In a push latch for an access door, one swinging piece must catch the door's pin on the first push and free it on the next, without grease and after years in damp air; 100,000 a year. Taking the latched pin's axis as datum, in mm into the wall, up, and off a base plate, the 2.5 mm pin enters from the room sinking 1 in 9, overshoots 4 mm, ends 6.2 off the plate give or take 1.5, and when latched pulls toward the room with 9 N. The piece turns at (20, 0) on a 4 mm shoulder 10.6 long, clears a lever that reaches 1.7 off the plate, is limited by a plate window 3.4 wide at radius 7, made for a peg swinging from 91 to 145 degrees, and is pulled by a 16 N tension spring from (10.5, 38.9), 7 off the plate.

Acetal slides dry on steel and doesn't rust, and a moulding gives the cam's outline at no extra work. All features hang from a flat 2 mm back, which is the parting face. They have half a degree of draft and no undercut, so a two-plate mould is enough. The slot that cores the heart is 8 mm deep, and with parallel walls it would grip its core. So it opens by the same half degree, 0.07 mm a side, toward the cam's free end.

The cam is a heart. Its long flank lets the entering pin swing the shuttle aside. A wedge behind the heart then stops the shuttle against the pin, and as the hand lets go the pin drops into the notch. Notch and pivot lie nearly in line with the pull, so the 9 N hardly turns the shuttle. A second push clears the upper horn, and the spring swings the shuttle on.

The cam starts 2.4 mm off the plate, above the lever, and is 6 mm tall, so it laps the pin by at least 2.3 mm. A cored slot thins the heart. A rib braces the stop peg. The inside corners at the roots stay sharp, which I accept at these loads.

The model, in CadQuery:

```python
"""Shuttle. Its origin is the latched pin's axis. Cam, hub, stop peg and the rib that braces the peg hang from a flat back."""

from math import atan2, cos, degrees, hypot, radians, sin, tan
import cadquery as cq

T = 1.5
ROUND = 1
PLAY = 0.2
PIN_D = 2.5
PIVOT_HOLE, END_PLAY = 4.2, 0.4
SHUTTLE_AT = (20, 0)
HUB_R = 4
DRAFT = 0.5
CAM_Z, CAM_HEIGHT, CAM_ROUND, BASE_T = 2.4, 6, 0.5, 2               # the door may stand 1.5 mm to either side
HEART_TIP, HEART_FLANK = (-8.6, 10), (-4.8, 0.5)                    # the flank flattens as the spring tightens
HORNS = [(4.2, 22), (6.2, -46)]                                     # length and angle of the notch's flanks
BASE_NOSE = [(-9.6, 12), (-8.2, 2), (0, -5.2)]
CORE_AT, CORE_END, CORE_D = (-4.2, 3.9), (-3.5, 3.1), 2.2
WEDGE_TIP, WEDGE_ROOT = (3.3, -0.6), 1
EAR, EAR_ANGLE, EAR_R, HOOK_HOLE = 8, 87, 2.5, 1.6                  # the shuttle's ear for the spring
PEG_AT, PEG_ANGLE, PEG_D = 7, 115, 3                                # its stop peg


def polar(r, angle, about=(0, 0)):
    return about[0] + r * cos(radians(angle)), about[1] + r * sin(radians(angle))


BASE_Z = CAM_Z + CAM_HEIGHT


def cam_outline(z, inset=0):
    """The heart, whose notch seats the pin, and the wedge that catches the pin behind it."""
    (upper, up), (lower, down) = HORNS
    notch = polar(-(PIN_D / 2 + CAM_ROUND) / sin(radians(up - down) / 2), (up + down) / 2)
    plane = cq.Plane(origin=(0, 0, z))
    heart = (
        cq.Workplane(plane)
        .moveTo(*HEART_TIP)
        .threePointArc(HEART_FLANK, polar(lower, down, notch))
        .lineTo(*notch)
        .lineTo(*polar(upper, up, notch))
        .close()
        .offset2D(CAM_ROUND - inset)
        .val()
    )
    seat = min(heart.Vertices(), key=lambda v: hypot(v.X - notch[0], v.Y - notch[1]))
    heart = heart.fillet2D(PIN_D / 2 + inset, [seat])

    (tip_x, tip_y), (root_x, root_y) = WEDGE_TIP, (SHUTTLE_AT[0] - HUB_R + WEDGE_ROOT, SHUTTLE_AT[1])
    r, w = CAM_ROUND - inset, WEDGE_ROOT - inset
    wedge = (
        cq.Workplane(plane)
        .moveTo(tip_x, tip_y + r)
        .threePointArc((tip_x - r, tip_y), (tip_x, tip_y - r))
        .lineTo(root_x, root_y - w)
        .lineTo(root_x, root_y + w)
        .close()
        .val()
    )
    return heart, wedge


ear, peg = polar(EAR, EAR_ANGLE, SHUTTLE_AT), polar(PEG_AT, PEG_ANGLE, SHUTTLE_AT)
back, (x, y) = cq.Plane(origin=(0, 0, BASE_Z)), SHUTTLE_AT

# flat back
part = (
    cq.Workplane(back)
    .polyline([*BASE_NOSE, (x, y - HUB_R), (x, y + HUB_R)])
    .close()
    .extrude(BASE_T)
    .edges("|Z")
    .edges("not >X")
    .fillet(ROUND)
)
part = part.union(cq.Workplane(back).center(x, y).circle(HUB_R).extrude(BASE_T))
for reach, angle in ((EAR, EAR_ANGLE), (PEG_AT, PEG_ANGLE)):
    arm = (
        cq.Workplane(back)
        .center(*polar(reach / 2, angle, SHUTTLE_AT))
        .slot2D(reach + 2 * EAR_R, 2 * EAR_R, angle)
        .extrude(BASE_T)
    )
    part = part.union(arm)

# cam
for wide, narrow in zip(cam_outline(BASE_Z), cam_outline(CAM_Z, CAM_HEIGHT * tan(radians(DRAFT)))):
    part = part.union(cq.Workplane(obj=cq.Solid.makeLoft([wide, narrow], True)))

# rib
rib = (
    cq.Workplane("XY", origin=(x, y, BASE_Z))
    .transformed(rotate=(0, 0, PEG_ANGLE))
    .center(PEG_AT / 2, 0)
    .rect(PEG_AT, BASE_T)
    .extrude(END_PLAY - BASE_Z, taper=DRAFT)
)
part = part.union(rib)

# hub and stop peg
for at, r, end in ((SHUTTLE_AT, HUB_R, END_PLAY / 2), (peg, (PEG_D + PLAY / 2) / 2, -T)):
    post = cq.Solid.makeCone(r - (BASE_Z - end) * sin(radians(DRAFT)), r, BASE_Z - end, cq.Vector(*at, end))
    part = part.union(cq.Workplane(obj=post))

# pivot hole, hook hole and core
height = BASE_Z + BASE_T
pivot = cq.Solid.makeCone(PIVOT_HOLE / 2 + height * tan(radians(DRAFT)), PIVOT_HOLE / 2, height, cq.Vector(x, y, 0))
hook = cq.Workplane("XY").center(*ear).circle(HOOK_HOLE / 2).extrude(height)
dx, dy = CORE_END[0] - CORE_AT[0], CORE_END[1] - CORE_AT[1]
length, turn = 2 * hypot(dx, dy) + CORE_D, degrees(atan2(dy, dx))
flare = 2 * height * tan(radians(DRAFT))                            # the slot opens toward the cam's free end, and lets its core go
core = (
    cq.Workplane("XY")
    .center(*CORE_AT)
    .slot2D(length + flare, CORE_D + flare, turn)
    .workplane(offset=height)
    .slot2D(length, CORE_D, turn)
    .loft(ruled=True)
)
part = part.cut(cq.Workplane(obj=pivot)).cut(hook).cut(core)

result = part
```
